- Stops a chuck's driving pinion from moving outward along its axis, while letting it turn.
- Heights z are from the chuck's rear face, which a back plate covers; the part must stay below that face.
- It goes into a stepped hole from behind: M8 thread to about z 8.6, 6.8 core with a flat floor at z 10.5, then 4.3 diameter to z 32.
- The pinion's head is 23.96 across, its axis at z 21 and square to the hole, 12 mm from the hole's centre. Its half-round groove is 4.5 wide. The hole breaks into the head's 24 mm bore.
- Thrust: 1.6 kN at full key torque.
- Taken out twice a year for cleaning, with a screwdriver.
- 15,000 are needed a year.

The part is a pin and its own screw in one piece. At 15,000 a year it suits cold heading: 23MnB4 wire, headed, slotted, thread rolled and hardened to class 10.9. Upset from 4.2 wire, the thread's blank and the collar would take 27 mm of it, 6.4 times its diameter, and two blows manage only about 4.5. So the wire is 6.5 across: the pin is extruded from it in a closed die, and the thread's blank is upset to 7.1.

The pin is 4.2 across, free in the 4.3 hole and in the pinion's 4.5 groove. It is exposed to the bore from z 14.2 to 27.8 and ends at z 30.5, so iron supports it on both sides. Even if only its two ends held it, the shear would be 1,600 N / (2 × 13.9 mm²) = 58 MPa. Bending would be the greater stress: with all the thrust in the middle of the 13.6 mm span, 1,600 N × 13.6 mm / 4 = 5,440 N mm, and 5,440 N mm / 7.27 mm³ = 748 MPa. Class 10.9 yields at about 900 MPa, and in fact the half of the hole that is left in the bore's wall backs the pin between its ends too.

A 6.6 collar between thread and pin tightens against the flat floor. This locks the thread and sets the depth without squeezing the pinion. From collar face to slotted end is 10 mm, which puts the end 0.5 below the rear face. The slot is 1.2 wide and 2 deep.

The part in build123d (millimetres):

```python
"""Keeper. Here z runs from its slotted end, which lies 0.5 inside the chuck's rear face."""

from build123d import *

EDGE = 0.5
KEEPER_M, KEEPER_HEAD, KEEPER_COLLAR_D, KEEPER_COLLAR, KEEPER_PIN_D, KEEPER_L = 8, 6, 6.6, 10, 4.2, 30
DRIVER_W = 1.2
DRIVER_DEPTH = 2
UP = (Align.CENTER, Align.CENTER, Align.MIN)

with BuildPart() as keeper:
    Cylinder(KEEPER_PIN_D / 2, KEEPER_L, align=UP)
    chamfer(keeper.edges().sort_by(Axis.Z)[-1], EDGE)
    Cylinder(KEEPER_COLLAR_D / 2, KEEPER_COLLAR, align=UP)
    Cylinder(KEEPER_M / 2, KEEPER_HEAD, align=UP)
    Box(KEEPER_M, DRIVER_W, DRIVER_DEPTH, align=UP, mode=Mode.SUBTRACT)

result = keeper.part
```
